A steel oil pipe, 16 mm outside, 8 mm inside and 661 mm long, runs along the axis of a tubular strut with an 88 mm bore and is held only at its ends. The strut belongs to a shaker table that works up to 100 Hz, and the pipe must not ring against it. Needed is a part that steadies the pipe at its middle, while part of the leg's 20 l/min of spent hydraulic oil runs down past it. It is slid in together with the pipe, from the strut's open end. Make 36 a year.

Held at its ends alone, the pipe would swing at about 80 Hz, right inside the working range. A rigid support at the middle would move that to about four times the frequency, and rubber damps what is left. Nitrile would stand the oil, but it is too soft for that: the pipe's own stiffness at its middle is about 107 N/mm, and the disc in 70 Shore A would add only some 50 to 100 N/mm, so the pipe would swing at about 80 x √(1 + 50/107) to 80 x √(1 + 100/107), or 95 to 110 Hz, and could still ring at the top of the working range.

So I use polyurethane of 95 Shore A, which also stands the oil and is about eight times as stiff. It adds at least 8 x 50 = 400 N/mm, which brings the pipe to about 80 x √(1 + 400/107), or some 170 Hz, clear of the working range. The disc is 0.5 mm wider than the bore, so that it stays pressed against it all round. With its rim oiled, it still slides in by hand.

The part is a flat disc, cut from 10 mm sheet, so 36 a year need no mould. It is 88.5 mm across and has a 16 mm hole for the pipe, to which it is glued so that it can't creep along.

Four 20 mm holes let the oil by. Together they are 12.6 cm² open, and even 20 l/min would pass at under 0.3 m/s. They lie on a 52 mm circle, which leaves 8 mm of polyurethane toward the pipe and 8.25 mm toward the rim.

The model, in build123d:

```python
"""Pipe steady."""

import math
from collections import namedtuple
from functools import cache
from build123d import *

def sin(angle):
    return math.sin(math.radians(angle))


def cos(angle):
    return math.cos(math.radians(angle))


def polar(r, angle, *z):
    return (r * cos(angle), r * sin(angle), *z)


QUARTERS = (0, 90, 180, 270)
PIPE_D = 16
STRUT_BORE = 88
STEADY_SQUEEZE = 0.5  # on the diameter, so that the disc stays pressed against the bore all round
UP = (0, 0, 1)


def point(place, at):
    return tuple((place * Pos(*at)).position)


def direction(place, way):
    return tuple((place * Pos(*way)).position - place.position)


def carried(place, holes):
    return [h._replace(at=point(place, h.at), way=direction(place, h.way)) for h in holes]


def outline(points):
    """A face through (x, y) points; (x, y, r) is reached by an arc, counter-clockwise if r is positive."""
    edges = []
    for a, b in zip(points[-1:] + points, points):
        p, q = Vector(*a[:2]), Vector(*b[:2])
        if len(b) == 2:
            edges.append(Edge.make_line(p, q))
        else:
            rise = math.copysign(abs(b[2]) - math.sqrt(max(b[2] ** 2 - (q - p).length ** 2 / 4, 0)), b[2])
            edges.append(Edge.make_three_point_arc(p, (p + q) / 2 + (q - p).normalized().cross(Vector(UP)) * rise, q))
    return Face(Wire(edges))


def disc(d, x=0, y=0):
    return [(x - d / 2, y, d / 2), (x + d / 2, y, d / 2)]


def prism(points, height, z=0, mode=Mode.ADD, on=Location()):
    if len(points) == 2 and all(len(p) == 3 for p in points):
        face = Pos((points[0][0] + points[1][0]) / 2, points[0][1]) * Face(Wire.make_circle(points[0][2]))
    else:
        face = outline(points)
    extrude(on * Pos(0, 0, z) * face, height, dir=direction(on, UP), mode=mode)


def drill_point(d):
    """Drills over 25 are flat."""
    return 0.3 * d if d <= 25 else 0


@cache
def hole_body(h):
    mouth = (h.tap or h.d) / 2
    if h.sink:
        steps = [(h.sink[0] / 2, -h.lead), (h.sink[0] / 2, h.sink[1]), *(h.housing or [(mouth, h.sink[1])])]
    else:
        steps = [(h.cone / 2 + h.lead, -h.lead), (mouth, h.cone / 2 - mouth)] if h.cone else [(mouth, -h.lead)]
    steps += [(mouth, h.thread), (h.d / 2, h.thread)] if h.tap else []
    steps += [(h.d / 2, h.depth), (0, h.depth + drill_point(h.d)), (0, -h.lead)]
    return Solid.revolve(Rot(90, 0, 0) * outline(steps), 360, Axis.Z)


def drill(holes):
    if holes:
        add([hole_body(h._replace(at=None, way=None)).moved(Plane(h.at, z_dir=h.way).location) for h in holes], mode=Mode.SUBTRACT)


Plate = namedtuple("Plate", "t edge windows holes", defaults=((), ()))


def plate(p, on=Location()):
    """A cut plate: its edge, its windows, and its drilled holes."""
    prism(p.edge, p.t, on=on)
    for window in p.windows:
        prism(window, p.t, mode=Mode.SUBTRACT, on=on)
    drill(carried(on, p.holes))


# Polyurethane of 95 Shore A: nitrile is too soft to hold the pipe
PIPE_STEADY = Plate(10, disc(STRUT_BORE + STEADY_SQUEEZE), [disc(PIPE_D)] + [disc(20, *polar(26, a)) for a in QUARTERS])


@cache
def make_pipe_steady():
    """Keeps the strut's pipe from ringing; the spent oil passes through it."""
    with BuildPart() as steady:
        plate(PIPE_STEADY)
    return steady.part


result = make_pipe_steady()
```
